Two equal arches carry a load rail over the electronics box of a climbing machine. This is one arch.

Heights are from the top of the side plates on which it stands, midway between its feet.
- Feet: 9 mm holes in the 3 mm side plates, 298 mm apart. Below each come a 1.6 mm washer and an M8 nut, 6.8 high. A collar that is welded on later rests on the plate.
- The box's lid, with its button, reaches 69 mm up. It must lift 20 mm under the arch before it slides out.
- A flat strap, 76 wide, is welded to the middle of the arch, from 91 to 95 up. A bar is welded to each leg, centred 75 up.
- The strap brings in 196 N, square to the arch, and with it 92 N up or down.
- Outdoors and wet.
- 200 a year.

One bent rod does the whole job without a joint. It is 304, 8 mm thick, so an M8 thread can be cut straight on its ends.

The top run's centre lies 94 above the plates. Its underside is then at 90, just over the 89 that the lifted lid needs, and the strap meets it near its middle. The legs stand 298 apart, over their holes, and end 12 below the plates' top, enough for plate, washer and nut. The thread is 11 long and stops inside the plate, so the full rod takes the bending above it.

Each half of the top run carries 98 N sideways and 46 N up or down, 108 N together, over the 111 mm from strap to leg. If the welded rail holds both ends square, that is 108 x 111 / 2 = 6.0 N m, or 119 MPa; soft 304 yields at about 205.

The corners are bent to a 20 mm radius on the centre line, 2.5 times the rod.

CAD program (CadQuery, mm):

```python
"""Hoop. z = 0 lies at the ends of its legs, 12 below the side plates' top.

WING_Z, the plates' underside, and HOOP_Z, the top run's centre, are heights in the whole machine, where the plates' top is at 136.
"""

import cadquery as cq

WING_Z = 133
ROD_D = 8
HOOP_X = 149
HOOP_Z = 230
HOOP_R = 20
HOOP_FOOT = WING_Z - 9


def make_hoop():
    top = HOOP_Z - HOOP_FOOT
    path = (
        cq.Workplane("XZ")
        .moveTo(-HOOP_X, 0)
        .lineTo(-HOOP_X, top - HOOP_R)
        .tangentArcPoint((-HOOP_X + HOOP_R, top), relative=False)
        .lineTo(HOOP_X - HOOP_R, top)
        .tangentArcPoint((HOOP_X, top - HOOP_R), relative=False)
        .lineTo(HOOP_X, 0)
    )
    return cq.Workplane("XY").center(-HOOP_X, 0).circle(ROD_D / 2).sweep(path)


result = make_hoop()
```
